- This spur gear takes the table's drive off the main shaft of a gear hobbing machine and passes it to a differential, turn for turn.
- Main shaft: 49.97 mm, with a key 14 mm wide and 32 mm long that stands 3.5 mm out. Two circlips, 60 mm across, leave 40 mm between them for the gear.
- Mating gear: 60 teeth, module 4, 20° pressure angle, 36 mm wide, each tooth 0.2 mm thinner than nominal. The axes are 240 mm apart.
- Torque: 8400 N m at the table ÷ 120 ÷ 0.5 worm efficiency × 0.4 index ratio = 56 N m.
- Speed: 240 to 625 rpm, for hours at a time, under an oil spray.
- The table turns 300 times slower. This pair's backlash may cost at most 0.01 mm there, at 600 mm radius.
- We need 20 a year.

A ratio of 1:1 at 240 mm between axes means 60 teeth of module 4, like the mate. The gear is turned and hobbed from 42CrMo4. Its teeth are induction-hardened, since they run for hours at up to 625 rpm, and the bore is ground afterwards.

- **Backlash:** the teeth are thinned by 0.2 mm, which makes 0.4 mm with the mate. At the table that is 0.4/120/300 × 600 = 0.007 mm, so a tighter mesh would gain nothing useful.
- **Key:** 56 N m is 2.2 kN at the shaft's surface. On 18 × 3.5 mm of straight key flank that gives 36 MPa, so one broached keyway is enough.
- **Hub:** 85 mm across and 40 mm long. It stands 2 mm proud of the 36 mm teeth on each side, so the circlips bear on the hub alone.
- **Web:** a solid disc.

The model, in CadQuery:

```python
"""Speed gear 60."""

from math import acos, cos, degrees, pi, radians, sin, tan
import cadquery as cq


def polar(radius, angle):
    return radius * cos(radians(angle)), radius * sin(radians(angle))


width, depth = 14, 3.8  # DIN 6885
CORNER_R = 0.5  # in keyways
PRESSURE, BACKLASH = radians(20), 0.05  # each tooth is thinned by this share of a module
GEAR_M = 4
GEAR_W = 40


def half_tooth(module, teeth, radius):
    """Half the angle that a 20 degree involute tooth takes at a radius."""
    def involute(angle):
        return tan(angle) - angle
    pitch = module * teeth / 2
    thick = module * (pi / 2 - BACKLASH)
    return degrees(thick / 2 / pitch + involute(PRESSURE) - involute(acos(pitch * cos(PRESSURE) / radius)))


def gear_section(plane, module, teeth):
    """An involute wheel with a tooth on +x, and the root fillets that the hob leaves."""
    pitch = module * teeth / 2
    root, tip = pitch - 1.25 * module, pitch + module
    fillet_of_root = ((root + 0.2 * module, 0), (root + 0.07 * module, 0.076), (root, 0.24))
    foot = fillet_of_root[0][0]

    # radii and half angles, from the middle of a tooth
    flank = [(r, half_tooth(module, teeth, r)) for r in (foot, (foot + tip) / 2, tip)]
    rounds = [(r, flank[0][1] + degrees(run * module / r)) for r, run in fillet_of_root]

    step = 360 / teeth
    section = plane.moveTo(*polar(foot, -flank[0][1]))
    for k in range(teeth):
        at = k * step
        rising = [polar(r, at - a) for r, a in flank]
        falling = [polar(r, at + a) for r, a in flank[::-1]]
        leaving = [polar(r, at + a) for r, a in rounds]
        arriving = [polar(r, at + step - a) for r, a in rounds[::-1]]
        section = (
            section
            .threePointArc(rising[1], rising[2])
            .lineTo(*falling[0])
            .threePointArc(falling[1], falling[2])
            .threePointArc(leaving[1], leaving[2])
            .lineTo(*arriving[0])
            .threePointArc(arriving[1], arriving[2])
        )
    return section.close()


teeth = 60
hole = 50
hub_r = (hole + 35) / 2

gear = gear_section(cq.Workplane("XY", origin=(0, 0, 2)), GEAR_M, teeth).extrude(GEAR_W - 4)

# A hub, blended into the two faces of its wheel
gear = gear.union(cq.Workplane("XY").circle(hub_r).extrude(GEAR_W))
gear = gear.edges(
    cq.selectors.BoxSelector(
        (-hub_r - 1, -hub_r - 1, 1), (hub_r + 1, hub_r + 1, GEAR_W - 1), boundingbox=True
    )
).fillet(1)

# A bore, with a lead-in at either end
gear = gear.cut(cq.Workplane("XY").circle(hole / 2).extrude(GEAR_W))
gear = gear.faces("<Z or >Z").edges(cq.selectors.RadiusNthSelector(0)).chamfer(1)

keyway = (
    cq.Workplane("XY")
    .box(hole / 2 + depth, width, GEAR_W, centered=(False, True, False))
    .edges("|Z")
    .fillet(CORNER_R)
)

result = gear.cut(keyway)
```
